- Joins two landing struts to a drone's arm.
- Datum: the arm's axis at the node's middle; x outward, z up.
- The arm is a smooth 25 mm tube, and must not be drilled here.
- The struts are 12 mm tubes. Their axes meet at (4, 0, 9) and run along (-0.12, ±0.66, -0.74). Each strut starts 22 mm from that point.
- A 3 mm cross pin holds each strut, 10 mm from its end. It runs along (0.86, ±0.44, 0.26), with the same sign as its strut, because it must be parallel to the pin in the foot at the strut's other end.
- A landing at 2 m/s may bring 26 N m of bending through a strut (estimate).
- Struts must be replaceable.
- Outdoors; 75 a year.

Two sockets at odd angles and a ring make a shape that is awkward to mill, and 75 a year will not pay for a mould. Printing in nylon powder gives it in one piece.

The ring is 20 mm wide with a 25.3 mm bore, which leaves room for glue on the undrilled arm. The sockets have a 12.3 mm bore and hold nearly 40 mm of strut.

The critical section is where the strut ends, because the nylon alone carries the bending there. At 20 mm outside diameter the stress is 26,400 / 673 = 39 MPa, against about 45 at yield. At 16.5 mm it would be over 80. So each socket swells to 20 mm at that point and tapers to 16.5 at its mouth. The margin is thin and needs a drop test.

A 9 mm web with an arched edge ties the sockets together. Cross holes of 3 mm take the pins.

CAD program (FreeCAD, mm):

```python
"""Leg node. A ring on the arm, with two sockets that spread downward and are thickest where the struts end."""

import math
import FreeCAD as App
import Part
from FreeCAD import Vector

PRINT_PLAY = 0.3
ARMS = 6
ARM_HEIGHT = 380
ARM_D = 25
STRUT_D = 12
STRUT_LENGTH = 472
SOCKET_BORE, SOCKET_D, SOCKET_ROOT_D = STRUT_D + PRINT_PLAY, 16.5, 20
STRUT_PIN, STRUT_PIN_IN = (3, 18), 10  # a spring pin near each end holds a strut, so that it can be changed alone
NODE_R, NODE_WIDTH, NODE_D, NODE_BORE, NODE_APEX, NODE_REACH, NODE_WEB, NODE_ARCH = 250, 20, 31, ARM_D + PRINT_PLAY, Vector(4, 0, 9), 62, 9, 39
NODE_NECK = 6  # from the apex to where the sockets start
TIP_R = 390
TIP_SEAT = 18
TIP_Z = SOCKET_D / 2
X = Vector(1, 0, 0)
Y = Vector(0, 1, 0)
Z = Vector(0, 0, 1)
SIDES = (-1, 1)


def polar(radius, angle, across=0.0):
    c, s = math.cos(math.radians(angle)), math.sin(math.radians(angle))
    return radius * c - across * s, radius * s + across * c


NODE_TOP = Vector(NODE_R, 0, ARM_HEIGHT) + NODE_APEX
STRUT_RUN = Vector(*polar(TIP_R, 360 / ARMS), TIP_Z) - NODE_TOP
STRUT_DOWN = Vector(STRUT_RUN).normalize()
STRUT_UP = App.Rotation(Z, -360 / ARMS).multVec(STRUT_DOWN) * -1
NODE_SEAT = STRUT_RUN.Length - TIP_SEAT - STRUT_LENGTH
NODE_SQUARE, FOOT_SQUARE = (Y.cross(way).normalize() for way in (STRUT_DOWN, STRUT_UP))
NODE_PIN_WAY = (NODE_SQUARE - App.Rotation(Z, 360 / ARMS).multVec(FOOT_SQUARE)).normalize()


def frame(origin, x_dir, z_dir):
    return App.Placement(origin, App.Rotation(x_dir, z_dir.cross(x_dir), z_dir, "ZXY"))


def vee(apex, way, pin_way):
    """The two sockets of a node or foot (x along their pins), the plane that holds both (y between them), and their half angle."""
    axes = [frame(apex, Vector(pin_way.x, s * pin_way.y, pin_way.z), Vector(way.x, s * way.y, way.z)) for s in SIDES]
    between = Vector(way.x, 0, way.z).normalize()
    return axes, frame(apex, Y, Y.cross(between)), math.asin(abs(way.y))


def web(plane, half_angle, start, reach, arch, thickness):
    """The web between two sockets; its free edge is an arch."""
    along = lambda s, inward: (s * math.sin(half_angle) - inward * math.cos(half_angle), s * math.cos(half_angle) + inward * math.sin(half_angle))
    (x0, y0), (x1, y1), (x2, y2) = along(start, 0), along(reach - 1, 0), along(reach - 1, SOCKET_D / 2 - 1)
    z = -thickness / 2
    points = [Vector(x, y, z) for x, y in ((-x2, y2), (-x1, y1), (-x0, y0), (x0, y0), (x1, y1), (x2, y2))]
    free_edge = Part.Arc(points[-1], Vector(0, arch, z), points[0]).toShape()
    profile = Part.Face(Part.Wire(Part.makePolygon(points).Edges + [free_edge]))
    return profile.extrude(Vector(0, 0, thickness)).transformed(plane.toMatrix())


axes, plane, half_angle = vee(NODE_APEX, STRUT_DOWN, NODE_PIN_WAY)

socket = Part.makeCone(SOCKET_D / 2, SOCKET_ROOT_D / 2, NODE_SEAT - NODE_NECK, Vector(0, 0, NODE_NECK)).fuse(
    Part.makeCone(SOCKET_ROOT_D / 2, SOCKET_D / 2, NODE_REACH - NODE_SEAT, Vector(0, 0, NODE_SEAT))
)
strut_bore = Part.makeCylinder(SOCKET_BORE / 2, NODE_REACH, Vector(0, 0, NODE_SEAT))
pin_hole = Part.makeCylinder(STRUT_PIN[0] / 2, 2 * SOCKET_D, Vector(-SOCKET_D, 0, NODE_SEAT + STRUT_PIN_IN), X)

node = Part.makeCylinder(NODE_D / 2, NODE_WIDTH, Vector(-NODE_WIDTH / 2, 0, 0), X)
for axis in axes:
    node = node.fuse(socket.transformed(axis.toMatrix()))
node = node.fuse(web(plane, half_angle, NODE_SEAT, NODE_REACH, NODE_ARCH, NODE_WEB)).removeSplitter()

node = node.cut(Part.makeCylinder(NODE_BORE / 2, 2 * NODE_WIDTH, Vector(-NODE_WIDTH, 0, 0), X))
for tool in (strut_bore, pin_hole):
    for axis in axes:
        node = node.cut(tool.transformed(axis.toMatrix()))

result = node.removeSplitter()
Part.show(result)
```
